This part is the vacuum body of a gauge and stays on the chamber when the electronics head is pulled off. Heights count from the flange face.
- KF25 flange to ISO 2861; clamp room up to 11 mm.
- Inside, a removable stack 23.8 mm in diameter and 47.1 mm long starts at 5.7 mm, on a DIN 472 circlip, 24 x 1.2.
- A header closes the top at 68 mm: 14.9 mm spigot, 2 mm long; O-ring 15 x 1.5; four M2 screws on a 22.4 mm circle at 40, 140, 225 and 315°, reaching 3.9 mm deep.
- A glowing coil hangs at 54 mm, up to 5.4 mm off axis.
- The head slides on with a 30 mm bore, which widens from 25.5 mm down to 31 mm across at 22.5 mm. It stops at 17 mm on a collar bored 31.1 mm, with a 32.4 mm mouth below that. Two keys, 3.6 mm wide, reach in to radius 13.6 mm at 0°, the lower from 20.5 mm up.
- A sprung 1.5 mm wire, when seated, is centred at 19.65 mm with sides 30 mm apart inside, each pressing with 8 N (13 N on the ridge); free, they close to about 28.7 mm. It must hold the head down yet release by hand.
- Ring magnets in the head surround the body and must put 0.17 T through its wall into the stack.
- 6 bar absolute, process gas; 5,000 a year.

Process gas and a flange seal call for stainless steel, and the magnets for an austenitic grade, which doesn't shunt their field. I turn the body from one bar of 316L, which leaves no weld to leak, then mill the groove and tap the holes.

The 24 mm bore ends in a step at 53 mm, giving the stack 0.2 mm of play. Above it a 22 mm room clears the coil, then a 15 mm throat takes the spigot. The O-ring seat is 1.15 mm deep, so the header stops on metal at 23% squeeze.

Outside, the barrel is 29.8 mm and slides in the head's bore. A 32 mm shoulder at 17 mm is the stop. The 30.8 mm ridge has a 20° flank below, where the wire holds, and a 12° ramp above for pushing on. A tapered nose spreads the wire first.

The 4 mm key groove leaves 1.4 mm of wall over the bore. Hoop stress there is 0.5 MPa x 12 / 1.4 = 4.3 MPa, so pressure doesn't set the wall.

CAD program (FreeCAD, mm):

```python
"""Body tube."""

import math
import FreeCAD as App
import Part
from FreeCAD import Vector

KF_D, KF_RIM, KF_TAPER, KF_RECESS_D, KF_RECESS = 40, 3, 15, 26.2, 2.5  # KF25, ISO 2861
NECK_D, NECK_Z = 28, 13.5
LAND_D, LAND_Z, STOP_Z = 32, 16, 17  # the collar stops on its square shoulder
RIDGE_D, RIDGE_FLAT, HOLD_ANGLE, RAMP_ANGLE = 30.8, 0.5, 20, 12  # both flanks lie flat enough to slide when degreased
BODY_D, BODY_Z = 29.8, 68
NOSE_D, NOSE_Z, NOSE_FACE_D, NOSE_LEAD = 29.6, 62.5, 27.8, 2.5  # spreads the spring; its face stops the key until it finds its groove
BORE_D, STEP_Z, THROAT_D, THROAT_Z, STRIKER_ROOM_D = 24, 53, 15, 60, 22  # 28 cm3 inside when empty
CLIP_GROOVE_D = 25.2
CLIP_GROOVE = 1.3
CLIP_Z = 4.5
SEAT_D = 18.8
SEAT = 1.15
KEYWAY_W = 4
KEYWAY_R = 13.4
BOLT_CIRCLE, BOLT_ANGLES = 22.4, (40, 140, 225, 315)  # uneven, so that the header screws on one way only
TAP_DEPTH, DRILL_DEPTH = 4.8, 5.6
M2 = 2
M2_CORE = 1.6
BREAK = 0.3
COLLAR_Z = 13
COLLAR_T = 5
FLOOR_T = 2.5
SPRING_POCKET = 1.6
WIRE_D = 1.5
BITE = 0.4
WASHER_Z = COLLAR_Z + COLLAR_T + FLOOR_T
SPRING_Z = WASHER_Z - SPRING_POCKET + WIRE_D / 2


def tan(angle):
    return math.tan(math.radians(angle))


def polar(radius, angle):
    return radius * math.cos(math.radians(angle)), radius * math.sin(math.radians(angle))


BOLTS = [polar(BOLT_CIRCLE / 2, a) for a in BOLT_ANGLES]
KF_BACK_Z = KF_RIM + (KF_D - NECK_D) / 2 * tan(KF_TAPER)
RIDGE_Z = SPRING_Z + WIRE_D / 2 * tan(HOLD_ANGLE / 2) + BITE / tan(HOLD_ANGLE)  # the wire bears on the flank below and keeps the collar on its stop
RIDGE_H = (RIDGE_D - BODY_D) / 2
BARREL = [(LAND_D, STOP_Z), (BODY_D, STOP_Z), (BODY_D, RIDGE_Z - RIDGE_H / tan(HOLD_ANGLE)), (RIDGE_D, RIDGE_Z), (RIDGE_D, RIDGE_Z + RIDGE_FLAT),
          (BODY_D, RIDGE_Z + RIDGE_FLAT + RIDGE_H / tan(RAMP_ANGLE)), (BODY_D, NOSE_Z), (NOSE_D, BODY_Z - NOSE_LEAD), (NOSE_FACE_D, BODY_Z)]


def turned(*points):
    """A solid of revolution from its (radius, z) outline."""
    outline = [Vector(r, 0, z) for r, z in points]
    face = Part.Face(Part.makePolygon(outline + outline[:1]))
    return face.revolve(Vector(0, 0, 0), Vector(0, 0, 1), 360)


land, bore, groove = LAND_D / 2, BORE_D / 2, CLIP_GROOVE_D / 2
flange = [(KF_D / 2 - BREAK, 0), (KF_D / 2, BREAK), (KF_D / 2, KF_RIM), (NECK_D / 2, KF_BACK_Z), (NECK_D / 2, NECK_Z), (land, LAND_Z)]
barrel = [(d / 2, z) for d, z in BARREL]
seat = [(SEAT_D / 2, BODY_Z), (SEAT_D / 2, BODY_Z - SEAT), (THROAT_D / 2, BODY_Z - SEAT), (THROAT_D / 2, THROAT_Z)]
striker_room = [(STRIKER_ROOM_D / 2, THROAT_Z), (STRIKER_ROOM_D / 2, STEP_Z)]
cell = [(bore, STEP_Z), (bore, CLIP_Z + CLIP_GROOVE), (groove, CLIP_Z + CLIP_GROOVE), (groove, CLIP_Z), (bore, CLIP_Z)]
recess = [(bore, KF_RECESS), (KF_RECESS_D / 2, KF_RECESS), (KF_RECESS_D / 2, 0)]
body = turned(*flange, *barrel, *seat, *striker_room, *cell, *recess)

# alignment groove
left = Vector(KEYWAY_R, -KEYWAY_W / 2, WASHER_Z)
right = Vector(KEYWAY_R, KEYWAY_W / 2, WASHER_Z)
rise = Vector(0, 0, BODY_Z - WASHER_Z + 1)
end = Part.Arc(left, Vector(KEYWAY_R, 0, WASHER_Z - KEYWAY_W / 2), right).toShape()
sides = Part.makePolygon([right, right + rise, left + rise, left])
keyway = Part.Face(Part.Wire([end] + sides.Edges))
body = body.cut(keyway.extrude(Vector(land - KEYWAY_R + 1, 0, 0)))

for x, y in BOLTS:
    top = Vector(x, y, BODY_Z)
    body = body.cut(Part.makeCylinder(M2 / 2, TAP_DEPTH, top, Vector(0, 0, -1)))
    body = body.cut(Part.makeCylinder(M2_CORE / 2, DRILL_DEPTH, top, Vector(0, 0, -1)))

result = body.removeSplitter()
Part.show(result)
```
